Gas from a side window must reach the rotor of a turbomolecular pump between two groups of still blades, and this part carries the upper group on the lower one, under a 260 N spring. With heights from the lower group's top face (a 0.61 mm rim, 133 mm across, lying on a 133.3 mm spigot 1.8 mm high), the window spans 76° from 9.07 to 47.07 mm, with 5 mm corners, in a 136 mm bore that narrows to 124 mm above 51.2 mm, and the upper group's first rim, 121 mm across, lies at 52.2 mm inside a ring of 121.4 mm bore that reaches 1 mm lower. Rotor blades sweep 123 mm from 3.5 to 9 mm up and 110 mm from 47.8 mm up, each with 1 mm of running room; 1,000 a year, for high vacuum and 80 °C bake-outs.

Nothing may stand in the window. Four posts 12 mm wide each cover 11° at their inner faces, which leaves 79° between them for a 76° window. Five would stand 72° apart, and one would always cross it. Any of the four openings can face the window.

The posts are 5.45 mm thick and carry 260 / (4 × 12 × 5.45) = 1 MPa. The openings match the window's 38 mm height and have 5 mm corners, which a milling cutter leaves.

Below them a solid ring of 125 mm bore walls in the last lower blades. Above them the bore steps in to 112 mm for the first upper ones. Both leave 1 mm at the tips.

A skirt 1.6 mm long closes round the lower rim and the spigot under it. A 121.3 mm spigot on top centres the next ring.

The cage is turned from 6061-T6 tube, then milled. Its 135.9 mm outside slides in the bore and can be turned by hand to clear the window.

The part in build123d (millimetres):

```python
"""Interstage cage. Its posts are turned clear of the window by hand before the housing round it is screwed down."""

from build123d import *

SLIP, EDGE, LEAD_IN = 0.05, 0.5, 0.3  # radial play of a slip fit; edge breaks
FLANGE_Z = 58  # above the pump's underside
SLEEVE_R = 75
WINDOW_Z = 78.5
WINDOW_H = 38
WINDOW_CORNER = 5
LOWER_BORE_R = 68
UPPER_BORE_R = 62
STACK_Z = 89
LOWER_TIP_R, UPPER_TIP_R, TIP_GAP = 61.5, 55, 1
LOWER_WALL_R, UPPER_WALL_R = LOWER_TIP_R + TIP_GAP, UPPER_TIP_R + TIP_GAP
DRAG_STAGES = 2
DRAG_PITCH = 9
SHEET = 0.61
STAGES = 3
FOOT_SPACER_H = 4.2
LOWER_SPACER_H = 7.2
SKIRT_T, SKIRT_H, REBATE_H = 1.3, 1.6, 1.8  # each ring's skirt closes round the stator halves and the ring below
CAGE_H, POSTS, POST_W = 52.2, 4, 12
LOWER_PITCH = LOWER_SPACER_H + SHEET
DRAG_TOP = STACK_Z + DRAG_STAGES * DRAG_PITCH
LOWER_STATOR_Z = [DRAG_TOP + FOOT_SPACER_H + i * LOWER_PITCH for i in range(STAGES)]
CAGE_Z = LOWER_STATOR_Z[-1] + SHEET
CAGE_SILL = FLANGE_Z + WINDOW_Z - CAGE_Z


def turned(profile, arc=360):
    """The solid that an (r, z) outline sweeps about the z axis."""
    with BuildPart() as part:
        with BuildSketch(Plane.XZ):
            Polygon(*profile, align=None)
        revolve(axis=Axis.Z, revolution_arc=arc)
    return part.part


def spigot_r(bore):
    return bore - SKIRT_T - SLIP


def skirt(bore, wall):
    """The inside of a ring's skirt, and the face at z = 0 that presses on the stator's rim."""
    return [(bore - SKIRT_T, -SKIRT_H), (bore - SKIRT_T, 0), (wall, 0)]


def spacer_outside(bore, height, next_bore):
    r, spigot, shoulder = bore - SLIP, spigot_r(next_bore), height - REBATE_H
    return [(r - LEAD_IN, -SKIRT_H), (r, LEAD_IN - SKIRT_H), (r, shoulder - LEAD_IN), (r - LEAD_IN, shoulder),
            (spigot, shoulder), (spigot, height - LEAD_IN), (spigot - LEAD_IN, height)]


CAGE_ROOF = CAGE_SILL + WINDOW_H + EDGE
CAGE_OUTSIDE = spacer_outside(LOWER_BORE_R, CAGE_H, UPPER_BORE_R)
CAGE_BORE = skirt(LOWER_BORE_R, LOWER_WALL_R) + [(LOWER_WALL_R, CAGE_ROOF), (UPPER_WALL_R, CAGE_ROOF), (UPPER_WALL_R, CAGE_H)]

with BuildPart() as openings:
    with BuildSketch(Plane.XY.offset(CAGE_SILL)):
        Circle(SLEEVE_R)
        Circle(UPPER_WALL_R, mode=Mode.SUBTRACT)
        with PolarLocations(LOWER_WALL_R, POSTS):
            Rectangle(LOWER_WALL_R, POST_W, mode=Mode.SUBTRACT)
    extrude(amount=WINDOW_H)
    fillet(openings.edges().filter_by(GeomType.LINE).filter_by(Plane.XY), WINDOW_CORNER)
with BuildPart() as cage:
    add(turned(CAGE_OUTSIDE + CAGE_BORE[::-1]))
    add(openings.part, mode=Mode.SUBTRACT)

result = cage.part
```
